Above a folding propeller, this cover keeps both blades on their posts and ties the post tips together. The posts stand at (±36, 0) mm from the rotor axis. They are 9.96 mm in diameter, have M5 threads in their ends, and rise 3 mm above the washers that lie on the blade roots. These washers are 22 mm across and need a flat face above them. A disc spring under each root presses root and washer up against that face with 225 N. The screws are drawn with 5 N m, and none of that force may reach the roots. Each blade lifts with up to 133 N and pulls outward with 2,850 N, of which the post tips pass on less than half. It spins outdoors at up to 3,800 rpm; 400 are needed a year.

The cover must seat on the posts and not on the blades. A recess 10.1 mm wide and 3 mm deep takes each post's tip, so the screw clamps the recess's floor straight onto the post while the underside just meets the washer.

A flat part suits laser cutting from 6061 plate; only the two recesses are milled. The plate is 5 mm thick, which leaves a 2 mm floor under each screw head. Round ends of 26 mm cover the 22 mm washers fully.

Between the posts the cover narrows to 17 mm, with two slots of 20 x 7 mm to save weight. That leaves 10 x 5 = 50 mm² as the weakest section. Half a blade's pull, 1,425 N, gives a mean of 29 MPa there, and about 63 MPa with its 1 mm offset from the plate's middle, far below a yield near 240 MPa. The waist runs into the ends through 8 mm fillets. Tumbling takes off the sharp edges, and anodising protects the plate.

The model, in CadQuery:

```python
"""Clamp cover. Ties the two posts together. The pivot screws draw it hard onto their ends, with 5 N m; only the disc springs press on the roots."""

import cadquery as cq

CLEAR = {3: 3.4, 4: 4.5, 5: 5.5, 6: 6.6}
PIVOT_X = 36
POST_D = 10
COVER_T = 5
WASHER_D = 22
COVER_RECESS = 3
COVER_SEAT = POST_D + 0.1

pivots = ((PIVOT_X, 0), (-PIVOT_X, 0))
cover = (
    cq.Workplane("XY")
    .rect(2 * PIVOT_X, 17)
    .extrude(COVER_T)
    .pushPoints(pivots)
    .circle(WASHER_D / 2 + 2)
    .extrude(COVER_T)
    .edges("|Z")
    .filter(lambda e: abs(e.Center().x) < PIVOT_X - 1 and abs(e.Center().y) > 1)
    .fillet(8)
    .faces(">Z")
    .workplane(origin=(0, 0, COVER_T))
    .pushPoints(pivots)
    .hole(CLEAR[5])
    .pushPoints([(13, 0), (-13, 0)])
    .slot2D(20, 7)
    .cutThruAll()
)
seats = cq.Workplane("XY").pushPoints(pivots).circle(COVER_SEAT / 2).extrude(COVER_RECESS)

result = cover.cut(seats)
```
